- Carries the output of a robot's shoulder reducer to its arm.
- Datum: end face of the bearing's inner ring; +z toward the reducer.
- Bearing: bore 55, 15 wide, inner ring Ø84.5, with eight M5 threads on Ø65.
- Lip seal for a Ø50 shaft, from z = 17 to 25, fitted before the hub.
- Reducer cup: boss Ø40 with bore 20 and eight M4 holes on Ø30, seated at z = 27.2 over a 0.15 friction shim. Its closed end flexes outside the boss.
- Arm: recess Ø130 with its floor at z = −13, eight M6 screws on Ø110 and a 6 mm dowel at radius 55.
- Fixed housing: its face stands at z = −1, outside Ø120.
- Torque 137 N m peak; tilting moment 100 N m; 225°/s.
- Grease inside, dust outside.
- 20 a year.

This piece is a running surface for a seal, a clamp for a gear and a flange for an arm, so I turn it from 42CrMo4. The steel also holds the threads of the highly stressed M4 screws, 10 mm deep.

Bearing pilot, Ø50 seal land and Ø20 spigot are cut in one chucking, so the gear runs true to the bearing. The land ends in a rounded taper of about 25°, which opens the seal's lip without cutting it.

Only the Ø40 boss seat touches the shim. Round it the face stands back by 0.7 mm, or it would hinder the cup's flexing end.

Toward the arm, a step of Ø76 bears on the inner ring alone. It is 3 mm high and keeps the flange 2 mm off the fixed housing. The Ø130 flange is 10 mm thick, a full thread length for M6. The M5 heads are sunk 5.5 mm deep in it, so the arm seats flat.

The model, in FreeCAD:

```python
"""Shoulder hub. Here z = 0 is the seat of the reducer's circular spline; the brief's datum, the end face of the bearing's inner ring, lies at z = -49. +z points toward the reducer in both."""

import FreeCAD as App
import Part
from FreeCAD import Vector
import math

PITCH = {3: 0.5, 4: 0.7, 5: 0.8, 6: 1, 8: 1.25}
TAP_DRILL = {3: 2.5, 4: 3.3, 5: 4.2, 6: 5, 8: 6.8}
CLEAR = {3: 3.4, 4: 4.5, 5: 5.5, 6: 6.6, 8: 9}


def polar(radius, angle):
    return radius * math.cos(math.radians(angle)), radius * math.sin(math.radians(angle))


def circle_of(radius, count, start=0):
    return [polar(radius, start + 360 * k / count) for k in range(count)]


class SHOULDER_SET:
    bolt = 4
    boss = 40
    boss_t = 5.3
    bore = 20
    boss_pcd = 30
    depth = 21.8
    cup_screw = 16


CROSS_ID = 55
CROSS_W = 15
CROSS_INNER_PCD = 65
CROSS_Z = -34  # the crossed roller bearing's seat
CROSS_END = CROSS_Z - CROSS_W
SEAL_ID = 50
HUB_STEP, HUB_FACE, HUB_SPIGOT = 76, CROSS_END - 3, 3.5
HUB_RELIEF = 0.7  # only the flexspline's boss bears on the hub; round it the hub stands back, so that the cup's closed end is free to flex
SEAL_LEAD_L, SEAL_LEAD_W, SEAL_LEAD_R = 2.6, 1.2, 1  # the hub's rounded lead-in for the lip seal, DIN 3760
HUB_FLANGE_D = 130
HUB_FLANGE_T = 10
FIT, WIDE_FIT = 0.02, 0.06  # off a spigot that centres, and off one that is over 100 across
CLAMP_T = 2
SHIM = 0.15  # a friction shim under each flexspline: with it, eight screws of class 12.9 carry 380 and 170 N m; on bare steel they would slip at 110 and 50
LINK_PCD = 110
INNER_RING_POINTS = circle_of(CROSS_INNER_PCD / 2, 8)
HUB_BOTTOM = HUB_FACE - HUB_FLANGE_T


def holes(points, z, way, *steps):
    """The cylinders to cut for a set of holes from height z, up (way = 1) or down (way = -1); each step is (diameter, depth)."""
    return [Part.makeCylinder(d / 2, depth, Vector(x, y, z), Vector(0, 0, way)) for x, y in points for d, depth in steps]


def outline(corners):
    """A flat face in the XZ plane from its corners (x, z) or (x, z, size): a size above 0 is a radius, one below 0 a chamfer."""
    points = [Vector(c[0], 0, c[1]) for c in corners]
    edges = []
    first = last = None
    for i, (corner, p) in enumerate(zip(corners, points)):
        size = corner[2] if len(corner) > 2 else 0
        start = end = p
        bend = None
        if size:
            back = (points[i - 1] - p).normalize()
            ahead = (points[(i + 1) % len(points)] - p).normalize()
            half = back.getAngle(ahead) / 2
            setback = size / math.tan(half) if size > 0 else -size
            start, end = p + back * setback, p + ahead * setback
            if size > 0:
                middle = p + (back + ahead).normalize() * (size / math.sin(half) - size)
                bend = Part.Arc(start, middle, end).toShape()
            else:
                bend = Part.LineSegment(start, end).toShape()
        if last is None:
            first = start
        else:
            edges.append(Part.LineSegment(last, start).toShape())
        if bend:
            edges.append(bend)
        last = end
    edges.append(Part.LineSegment(last, first).toShape())
    return Part.Face(Part.Wire(edges))


def turned(profile):
    """The solid of a half section (radius, z) about z."""
    return outline(profile).revolve(Vector(0, 0, 0), Vector(0, 0, 1), 360)


def hub_nose(unit):
    """From the face that bears on the inner ring: its pilot, the seal's land, and the seat and spigot for the flexspline."""
    top, pilot, spigot = -unit.depth - SHIM, (CROSS_ID - FIT) / 2, (unit.bore - FIT) / 2
    relief = top - HUB_RELIEF
    return [(pilot, CROSS_END), (pilot, CROSS_Z - 0.5, -0.8), (SEAL_ID / 2, CROSS_Z - 0.5), (SEAL_ID / 2, relief - SEAL_LEAD_L), (SEAL_ID / 2 - SEAL_LEAD_W, relief, SEAL_LEAD_R),
            (unit.boss / 2, relief), (unit.boss / 2, top), (spigot, top), (spigot, HUB_SPIGOT - unit.depth, -0.5), (0, HUB_SPIGOT - unit.depth)]


# Blind threads and fits are drilled on a little further.
HUB_SCREWS = holes(INNER_RING_POINTS, HUB_BOTTOM, 1, (CLEAR[5], CROSS_END - HUB_BOTTOM), (10, 5.5))
HUB_LINK_HOLES = holes(circle_of(LINK_PCD / 2, 8, 22.5), HUB_BOTTOM, 1, (6, HUB_FLANGE_T)) + holes([(LINK_PCD / 2, 0)], HUB_BOTTOM, 1, (6, 6.5), (6 - 0.2, 6.5 + 1))
cup_depth = SHOULDER_SET.cup_screw - SHOULDER_SET.boss_t - CLAMP_T + 1.5
cup_holes = holes(circle_of(SHOULDER_SET.boss_pcd / 2, 8), -SHOULDER_SET.depth - SHIM, -1,
                  (SHOULDER_SET.bolt, cup_depth), (TAP_DRILL[SHOULDER_SET.bolt], cup_depth + 2 * PITCH[SHOULDER_SET.bolt]))

SHOULDER_HUB_PROFILE = [(0, HUB_BOTTOM), (HUB_FLANGE_D / 2 - WIDE_FIT, HUB_BOTTOM, -0.8), (HUB_FLANGE_D / 2 - WIDE_FIT, HUB_FACE, -0.5), (HUB_STEP / 2, HUB_FACE), (HUB_STEP / 2, CROSS_END, -0.3), *hub_nose(SHOULDER_SET)]

hub = turned(SHOULDER_HUB_PROFILE)
hub = hub.cut(HUB_SCREWS + HUB_LINK_HOLES + cup_holes).removeSplitter()

result = hub
Part.show(result)
```
